A drive shaft of a pool robot drops from above into an open slot in the chassis' side wall. Close that slot, because the pump sucks water in through it. All sizes are from the shaft's axis and, outward along it, from the face of the seal's boss.

The shaft is 8 mm across and turns at up to 240 rpm. The slot is 9.4 mm wide at its round bottom, 4.7 mm below the axis, and about 10.1 mm wide at the chassis' rim, 20.3 mm above it. The wall is 3 mm thick and leans by 1°. Its inner face lies 1.3 mm out at the axis and 1.7 mm out at the rim. A rim flange, 2.5 mm thick, carries the slot on to 7.4 mm out.

The piece goes onto the shaft before the box is lowered in. It sees chlorinated water and a suction of about 3 kPa. We need 40,000 a year.

The gap between boss and wall is only 1.3 mm at the shaft, so the piece is mainly a plate 1 mm thick. It is 16 mm wide and overlaps the slot by about 3 mm at each side. Suction is slight, and moulded ABS is stiff enough.

A key on the plate, 2 mm thick, fills the slot above the shaft. It is 9.4 mm wide at its foot and 9.8 mm at the top, following the slot's taper with about 0.15 mm at each side. It therefore drops in with the shaft and can't turn with it.

At the top a tongue reaches 6 mm out from the plate to close the slot where it crosses the rim flange. The hole is 8.6 mm across, so the shaft turns with 0.3 mm of clearance all round. Key and tongue are drafted one way, and the mould parts at the plate's back without slides.

The part in FreeCAD (millimetres):

```python
"""Shaft shield. Rides on a drive shaft, and closes the slot in the chassis that the shaft drops into."""

import math
import FreeCAD as App
import Part
from FreeCAD import Vector

WALL = 3.0  # covers and chassis
DRAFT = 1.0
REAR_R = 80
FRONT_R = 48
TRACK_PITCH, TRACK_TEETH, REAR_TEETH, FRONT_TEETH = 12.5, 80, 35, 21
REAR_PITCH_R, FRONT_PITCH_R = (n * TRACK_PITCH / math.tau for n in (REAR_TEETH, FRONT_TEETH))
MODULE = 1.5
PINION_TEETH = 18
RING_TEETH = 72
GEAR_CENTRES = MODULE * (RING_TEETH - PINION_TEETH) / 2
PINION_ANGLE = 195  # from the line through both axles, a whole number of the ring's teeth


def belt_centres(length, big, small):
    """The distance between two pulleys of these pitch radii in a belt of that length."""
    rest = length - math.pi * (big + small)
    return (rest + math.sqrt(rest ** 2 - 8 * (big - small) ** 2)) / 4


WHEELBASE = belt_centres(TRACK_PITCH * TRACK_TEETH, REAR_PITCH_R, FRONT_PITCH_R)
RAKE = math.degrees(math.asin((REAR_R - FRONT_R) / WHEELBASE))
DRIVE_Z = REAR_R + GEAR_CENTRES * math.sin(math.radians(RAKE + PINION_ANGLE))
RIM_Z = 86
SHAFT_D = 8


def slope(degrees):
    return math.tan(math.radians(degrees))


def outline(corners, z, inset=0.0):
    """A closed wire at height z from corners (x, y), given anticlockwise and moved in by inset."""
    points, moved = [Vector(x, y, z) for x, y in corners], []
    for k, b in enumerate(points):
        before = (b - points[k - 1]).normalize()
        after = (points[(k + 1) % len(points)] - b).normalize()
        shift = inset / (1 + before.dot(after))
        moved.append(b + Vector(-before.y - after.y, before.x + after.x, 0) * shift)
    return Part.makePolygon(moved + moved[:1])


def rectangle(u0, u1, v0, v1):
    return [(u0, v0), (u1, v0), (u1, v1), (u0, v1)]


def pad(corners, start, end, draft):
    """The outline extruded from start to end along z, narrowing by its draft."""
    inset = (end - start) * slope(draft)
    return Part.makeLoft([outline(corners, start), outline(corners, end, inset)], True, True)


top = RIM_Z - DRIVE_Z
plate = Part.makeBox(16, top + 8, 1, Vector(-8, -8, 0))
plate = plate.makeFillet(2, [e for e in plate.Edges if e.BoundBox.ZLength > 0.5])

shield = plate.multiFuse([
    pad([(-4.7, 5), (4.7, 5), (4.9, top), (-4.9, top)], 1, WALL, DRAFT),
    pad(rectangle(-4.85, 4.85, top - 2, top - 0.1), 1, 7, DRAFT),
])
shield = shield.cut(Part.makeCylinder(SHAFT_D / 2 + 0.3, 10, Vector(0, 0, -1)))

result = shield.removeSplitter()
Part.show(result)
```
